An M6 screw crosses a hollow aluminium rail, 30 mm wide with 2.2 mm side walls, and clamps the far wall to the neighbouring frame piece; this part must carry the clamping force past the cavity, so that the rail isn't crushed. It goes in from the side of the screw's 10.5 mm head, through a hole that will be bored to suit it, and bears on the inside of the far wall, where the screw's hole is 6.6 mm; a rib inside the rail passes 4.3 mm from the screw's axis. The screw is tightened to 3 kN, the worst flight load on it is 1.2 kN, and 7200 are needed a year for an outdoor machine.

The part is a plain column between the screw's head and the far wall. Its length is therefore 30 - 2.2 = 27.8 mm, which brings its end flush with the rail's face under the head.

The rib limits the radius to 4.3 mm, so I take 8 mm outside and keep 0.3 mm clear. The 10.5 mm head still overlaps the rail round the hole. A 6.2 mm bore passes the screw and leaves a 0.9 mm wall of 20 mm2. At 3 kN that is 149 MPa. The far wall's 6.6 mm hole leaves only 16 mm2 of the end to bear on, so the pressure there is higher, 187 MPa. Both are safe in 6061-T6, which yields at about 240. The screw mustn't be tightened much harder than stated, as that end begins to yield at about 3.8 kN.

It is turned from aluminium bar, the same metal as the rail, so the two don't corrode each other. Both ends are faced square, because they carry the load.

The part in build123d (millimetres):

```python
"""Rail sleeve."""

from build123d import *

PLUS_X = (1, 0, 0)
PLUS_Y = (0, 1, 0)
PITCH = {3: 0.5, 4: 0.7, 5: 0.8, 6: 1, 8: 1.25, 10: 1.5, 12: 1.5}
LEAD_IN = 0.7
RAIL_W = 30
RAIL_WALL = 2.2
CRUSH_D = 8
CRUSH_BORE = 6.2
BASE_H = 62
PIN_D = 10
LEVER_PIN_D = 8
LEVER_EAR_H = 44
LEVER_H = 29
FORK_GAP = 19
ROLLER_D = 15
TUBE_D = 50
TUBE_WALL = 1
SADDLE_TOP = 31
CAP_BOTTOM = -33
PLUG_L = 20
MOTOR_D = 116
SHAFT_D = 12
BEARING_D = 28
BEARING_W = 8
BEARING_Z = (40, 57)
BEARING_PRESS, BEARING_BOND, BEARING_SPRING_H = 0.02, 0.03, 1.5  # bearings with C3 play; 40 K in their seat take 0.014 off the press fit
STATOR_BORE = 60
STATOR_Z = 48
RING_BORE = 111
BELL_Z = 74
BELL_TOP = 85
PILOT_D = 16
WASHER_T = 2
WAVE_GAP = 1.2
ROOT_T = 12
PIVOT_D = 10
PIVOT_SEAT = 1.5
ROD_D = 22
ROD_TOP = -45
ROD_BOTTOM = -189
ROD_SCREWS = [(-70, 46, PLUS_Y), (-182, 44, PLUS_X)]  # in mount and housing: height, the collar's diameter, the screws' axis
HOUSING_TOP, SPINNER_SEAT, SHROUD_TOP, SHROUD_UNDER, DISC_FACE, DISC_BOTTOM = -172, -221, -232, -236, -246, -254
SPINNER_D = 32
SPINDLE_D = 8
SPIGOT_FLAT = 2
HOUSING_D = 42
NECK_R = 22.5


def outline(points):
    """A face through corners (x, y) or (x, y, radius)."""
    with BuildSketch(mode=Mode.PRIVATE) as sketch:
        area = sum(a[0] * b[1] - a[1] * b[0] for a, b in zip(points, [*points[1:], points[0]]))
        Polygon(*[p[:2] for p in (points if area > 0 else points[::-1])], align=None)
        for x, y, radius in (p for p in points if len(p) > 2):
            fillet(sketch.vertices().sort_by_distance((x, y, 0))[0], radius)
    return sketch.sketch


def facing(at, along):
    """The place at a point whose z points along a direction."""
    return Plane(origin=at, z_dir=along).location


def drill(holes):
    """Cuts drillings; a blind thread is drilled three pitches deeper."""
    cutters = []
    for at, along, d, depth, kind in holes:
        rows = [(0, 0), (d, 0), (d, depth), (0, depth)]
        if kind == "tap":
            core, deep = d - PITCH[d], depth + 3 * PITCH[d]
            rows[-1:] = [(core, depth), (core, deep), (0, deep + 0.3 * core)]
        if kind == "blind":
            rows[-1] = (0, depth + 0.3 * d)
        if kind == "sunk":
            rows[1:2] = [(d + 2 * LEAD_IN, 0), (d, LEAD_IN)]
        cutters.append(facing(at, along) * Solid.revolve(Face(Wire.make_polygon([(size / 2, 0, z) for size, z in rows])), 360, Axis.Z))
    if cutters:
        add(cutters, mode=Mode.SUBTRACT)


def turned(outside, inside=(), mode=Mode.ADD, place=Location()):
    """A body of revolution about z from (diameter, z) rows, both lists from the bottom up."""
    inside = inside or [(0, outside[0][1]), (0, outside[-1][1])]
    section = Plane.XZ * outline([(d / 2, z) for d, z in [*outside, *inside[::-1]]])
    revolve(place * section, Axis.Z.located(place), mode=mode)


def headed_pin(d, head, grip, groove, clip, tail=2.5):
    """Rows of a pin whose head bears on z = 0 and whose clip's groove begins at -grip."""
    end = -grip - clip - tail
    return [(d - 1, end), (d, end + 0.5), (d, -grip - clip), (groove, -grip - clip), (groove, -grip), (d, -grip), (d, 0), (head, 0), (head, 2.5), (head - 1, 3)]


def tube_rows(bore, d, length):
    return [(d - 0.6, 0), (d, 0.3), (d, length - 0.3), (d - 0.6, length)], [(bore, 0), (bore, length)]


SHAFT_ROWS = headed_pin(SHAFT_D, PILOT_D - 0.06, BELL_TOP - BEARING_Z[0], 11.5, 1.1)  # DIN 471 12
ROWS = {
    "rail sleeve": tuple([(d, 0), (d, RAIL_W - RAIL_WALL)] for d in (CRUSH_D, CRUSH_BORE)),
    "hinge pin": (headed_pin(PIN_D - 0.04, 16, BASE_H + 0.2, 8, 1.05), []),  # DIN 6799 8
    "lever pin": (headed_pin(LEVER_PIN_D - 0.04, 14, LEVER_EAR_H + 0.2, 5, 0.75), []),  # DIN 6799 5, for shafts of 6 to 8
    "roller pin": (headed_pin(LEVER_PIN_D - 0.04, 14, LEVER_H + 0.2, 5, 0.75), []),  # DIN 6799 5, for shafts of 6 to 8
    "latch roller": tube_rows(LEVER_PIN_D + 0.1, ROLLER_D, FORK_GAP - 0.4),
    "motor shaft": (SHAFT_ROWS, [(7, SHAFT_ROWS[0][1]), (7, SHAFT_ROWS[-1][1])]),
    "bearing spacer": tube_rows(22, BEARING_D - 0.1, BEARING_Z[0] - BEARING_SPRING_H - SADDLE_TOP),
    "inner spacer": tube_rows(SHAFT_D + 0.1, 16.5, BEARING_Z[1] - BEARING_Z[0] - BEARING_W),
    "blade sleeve": tube_rows(6.1, PIVOT_D - 0.04, ROOT_T + 2 * WASHER_T + WAVE_GAP + 2 * PIVOT_SEAT),
    "motor base": ([(92, SADDLE_TOP), (100, SADDLE_TOP + 2.5), (100, SADDLE_TOP + 3.5), (STATOR_BORE + 2, SADDLE_TOP + 3.5), (STATOR_BORE + 2, STATOR_Z), (STATOR_BORE - 0.06, STATOR_Z), (STATOR_BORE - 0.06, 66), (STATOR_BORE - 2, 67)],
                   [(BEARING_D + 1, SADDLE_TOP), (BEARING_D + BEARING_BOND, SADDLE_TOP + 0.5), (BEARING_D + BEARING_BOND, BEARING_Z[1] - 2), (BEARING_D - BEARING_PRESS, BEARING_Z[1] - 1),
                    (BEARING_D - BEARING_PRESS, BEARING_Z[1] + BEARING_W), (24, BEARING_Z[1] + BEARING_W), (24, 67)]),  # two 6001 bearings: the upper stays tight when hot, the lower is bonded under its preload
    "motor bell": ([(16.5, BEARING_Z[1] + BEARING_W), (16.5, BELL_Z - 4), (RING_BORE - 1, BELL_Z - 4), (RING_BORE - 0.06, BELL_Z - 3.5), (RING_BORE - 0.06, BELL_Z), (MOTOR_D, BELL_Z), (MOTOR_D, BELL_Z + 3), (106, BELL_TOP)],
                   [(SHAFT_D + 0.05, BEARING_Z[1] + BEARING_W), (SHAFT_D + 0.05, BELL_TOP)]),
    "tube plug": ([(46, -14), (TUBE_D - 2 * TUBE_WALL - 0.2, -12), (TUBE_D - 2 * TUBE_WALL - 0.2, 0), (TUBE_D, 0), (TUBE_D, 10), (42, PLUG_L)], [(43, -14), (43, 8), (0, 8), (0, PLUG_L)]),
    "rod mount": ([(44, -75), (ROD_SCREWS[0][1], -74), (ROD_SCREWS[0][1], -65), (27, -65), (27, CAP_BOTTOM - 5), (ROD_SCREWS[0][1], CAP_BOTTOM - 5), (52, CAP_BOTTOM - 5), (52, CAP_BOTTOM)],
                  [(ROD_D + 1, -75), (ROD_D + 0.1, -74.5), (ROD_D + 0.1, ROD_TOP), (19.5, ROD_TOP), (19.5, CAP_BOTTOM)]),
    "atomizer housing": ([(HOUSING_D, SPINNER_SEAT), (HOUSING_D, -186), (ROD_SCREWS[1][1], -186), (ROD_SCREWS[1][1], -178), (27, HOUSING_TOP)],  # it cools the motor through a film of thermal paste
                         [(SPINNER_D + 0.7, SPINNER_SEAT), (SPINNER_D + 0.1, SPINNER_SEAT + 0.5), (SPINNER_D + 0.1, ROD_BOTTOM - 2.5), (18, ROD_BOTTOM - 2.5), (18, ROD_BOTTOM),
                          (ROD_D + 0.1, ROD_BOTTOM), (ROD_D + 0.1, HOUSING_TOP - 0.5), (ROD_D + 1, HOUSING_TOP)]),
    "atomizer shroud": ([(84, -245), (84, -239), (70, SHROUD_TOP), (2 * NECK_R, SHROUD_TOP), (2 * NECK_R, SPINNER_SEAT)],
                        [(78, -245), (78, -240), (70, SHROUD_UNDER), (SPINDLE_D + 1, SHROUD_UNDER), (SPINDLE_D + 1, SPINNER_SEAT)]),
    "atomizer disc": ([(35, DISC_BOTTOM), (36, DISC_BOTTOM + 0.5), (36, DISC_FACE - 3), (68, DISC_FACE - 2), (68, DISC_FACE)], [(2 * SPIGOT_FLAT, DISC_BOTTOM), (2 * SPIGOT_FLAT, DISC_FACE)]),
}
name = "rail sleeve"
holes = ()

with BuildPart() as part:
    turned(*ROWS[name])
    drill(holes)

result = part.part
```
